The operator's console of a CNC cutter has a sloping shelf below the screen. This panel fills its opening and carries two start buttons and the emergency stop.

From the opening's middle: it is 310 mm wide and 106 mm high, in 2 mm steel sheet. M4 nuts are fixed in the sheet at ±167 mm across and ±62 mm up the slope. The flat around the opening is 376 × 170 mm. All three devices are standard 22 mm types, clamped by a nut behind. The start buttons have 29 mm bezels, the stop a 44 mm mushroom head.

The stop gets struck with the palm, say 200 N, and a gloved hand must not catch a start button with it. Metal dust is in the air. One per machine, 200 machines a year.

A palm striking the stop button sets the thickness. Taking a strip 106 mm wide across the 106 mm opening, less the button's hole, 200 N gives 5.3 N m on 83 × 3 mm, or about 42 MPa. 5052-H32 yields far above that, so 3 mm is enough. The panel is flat, laser-cut and painted. The paint is grey, but the ground behind an emergency stop must be yellow: a self-adhesive yellow disc, 60 mm across with a 22.5 mm hole, goes under the stop's bezel and shows 8 mm wide round the mushroom head.

At 350 × 140 mm it overlaps the opening by 20 mm at the sides and 17 mm above and below, which keeps coarse dust out and covers the fixed nuts. Fine metal dust would still get in, as bare sheets don't lie tight between screws 334 mm apart, so the panel is fitted on a 3 mm bead of neutral silicone, laid round the opening inside the screws. Whoever takes the panel off cuts the bead and lays a new one. Four 4.5 mm holes, 8 mm from the edges, take the M4 screws. The corners are rounded by 4 mm.

The three device holes are 22.5 mm. The start buttons are 78 mm apart, at the left and near the middle. The stop is at the right, 82 mm from the nearer one, so 45 mm stays free between its head and that bezel, room for a gloved hand.

CAD program (build123d, mm):

```python
"""Button panel."""

from build123d import *

X = Vector(1, 0, 0)
Y = Vector(0, 1, 0)
Z = Vector(0, 0, 1)
CUT = Mode.SUBTRACT
CLEAR = {3: 3.4, 4: 4.5, 5: 5.5, 6: 6.6, 8: 9, 10: 11, 12: 13.5, 16: 17.5}


def grid(xs, ys, zs):
    """Every point with these coordinates; a single number stands for itself."""
    xs, ys, zs = ([v] if isinstance(v, (int, float)) else v for v in (xs, ys, zs))
    return [Vector(x, y, z) for x in xs for y in ys for z in zs]


def both(v, middle=0):
    return (middle - v, middle + v)


SHELF_PANEL = (350, 140)  # fitted on a bead of silicone round the opening
PANEL_T = 3
SHELF_PANEL_SCREWS = grid(both(167), both(62), 0)
BUTTON_HOLE = 22.5  # 22 mm panel devices
BUTTONS_AT = grid((-70, 8), 12, 0)
STOP_BUTTON_AT = Vector(90, 18, 0)  # a yellow disc, 60 across, goes under its bezel


def aim(at, way, x_dir=None):
    """A place whose z points along way."""
    way = Vector(way)
    return Location(Plane(origin=at, x_dir=x_dir or (Y if abs(way.X) > 0.9 else X), z_dir=way))


def rod(d, spots, way, length, mode=Mode.ADD):
    with Locations(*[aim(p, way) for p in (spots if isinstance(spots, list) else [spots])]):
        Cylinder(d / 2, length, align=(Align.CENTER, Align.CENTER, Align.MIN), mode=mode)


def hole(d, spots, way, depth):
    rod(d, spots, way, depth, CUT)


def outline(points, radius=0):
    """A polygon with rounded corners; a third number is that corner's own radius."""
    with BuildSketch() as sketch:
        Polygon(*[p[:2] for p in points], align=None)
        for p in points:
            if r := p[2] if len(p) > 2 else radius:
                fillet(sketch.vertices().sort_by_distance((p[0], p[1], 0))[0], r)
    return sketch.sketch if sketch.sketch.faces()[0].normal_at().Z > 0 else Sketch([-sketch.sketch.faces()[0]])


def prism(sketch, plane, start, end, mode=Mode.ADD):
    """The sketch laid on that plane, from start to end along the plane's normal."""
    extrude(plane.offset(start) * sketch, amount=end - start, dir=plane.z_dir, mode=mode)


def rect(w, h, r=0, x=0, y=0):
    return outline([(x - w / 2, y - h / 2), (x + w / 2, y - h / 2), (x + w / 2, y + h / 2), (x - w / 2, y + h / 2)], r)


E = Plane.XY

with BuildPart() as panel:
    prism(rect(*SHELF_PANEL, 4), E, 0, PANEL_T)
    hole(BUTTON_HOLE, [*BUTTONS_AT, STOP_BUTTON_AT], Z, PANEL_T)
    hole(CLEAR[4], SHELF_PANEL_SCREWS, Z, PANEL_T)

result = panel.part
```
